A ball launcher's head is tilted by hand and must then stay put; this knob clamps it and is also one of its two pivots. Its face bears on the floor of a round recess in the outside of the guide's cheek. Measured inward from that floor, there is a 5.7 mm hole through 2.15 mm of plastic, then a rubber washer 1.2 mm thick and 12.5 mm across, with a bore of 5.7 mm, here squeezed to 1.05 mm, then an M4 thread from 3.2 to 7.2 mm. Balls pass from 7.4 mm on, and nothing may touch them. The recess is 16.6 mm across and 0.2 mm deep. The head's weight turns it with about 150 N mm, and a rough hand can load the pivot sideways with 37 N. Sweaty hands use it daily. 4,000 a year.

To hold 150 N mm, the rubber washer, with a mean radius of 4.6 mm and friction of about 0.7, needs 150 / (4.6 x 0.7) = 47 N. Finger torque of 0.1 N m on an M4 thread gives about 65 N, with the friction under the wide head counted, so a plain knurled head of 16 mm is enough. It fits the 16.6 mm recess, and at 9 mm high it gives the fingers a hold.

Under the head a neck of 5.5 mm is the pivot. It is 1.5 mm long in a cheek of 2.15 mm, so the head always clamps the cheek before the neck can bottom. A relief of 3 mm diameter follows, and then the thread, which ends 7.2 mm from the face: all of the mating thread is used, and the ball's way stays clear by 0.2 mm with the washer squeezed to 1.05 mm.

I turn it from free-cutting brass in one chucking. Brass doesn't rust from sweat. The edges have 0.6 mm chamfers.

The part in build123d (millimetres):

```python
"""Tilt knob."""

import functools
from build123d import *

once = functools.cache


def turned(profile, axis=Axis.Z, mode=Mode.ADD):
    """Revolves a profile of (radius, place along the axis)."""
    corners = [(0, t, r) if axis == Axis.Y else (0, r, t) for r, t in profile]
    revolve(Face(Wire.make_polygon(corners)), axis, mode=mode)


KNOB = dict(d=16, high=9, neck=5.5, shank=1.5, thread=5.7)


@once
def make_tilt_knob():
    """Knurled brass; it squeezes the guide's cheek against the rubber washer. Its face is z = 0, and the thread points to -z. Knurl and thread are drawn plain."""
    r, end = KNOB["d"] / 2, -KNOB["shank"] - KNOB["thread"]
    with BuildPart() as p:
        turned([(0, KNOB["high"]), (r - 0.6, KNOB["high"]), (r, KNOB["high"] - 0.6), (r, 0.6), (r - 0.6, 0), (KNOB["neck"] / 2, 0), (KNOB["neck"] / 2, -KNOB["shank"]),
                (1.5, -KNOB["shank"]), (1.5, -KNOB["shank"] - 1.2), (2, -KNOB["shank"] - 1.2), (2, end + 0.5), (1.5, end), (0, end)])
    return p.part


result = make_tilt_knob()
```
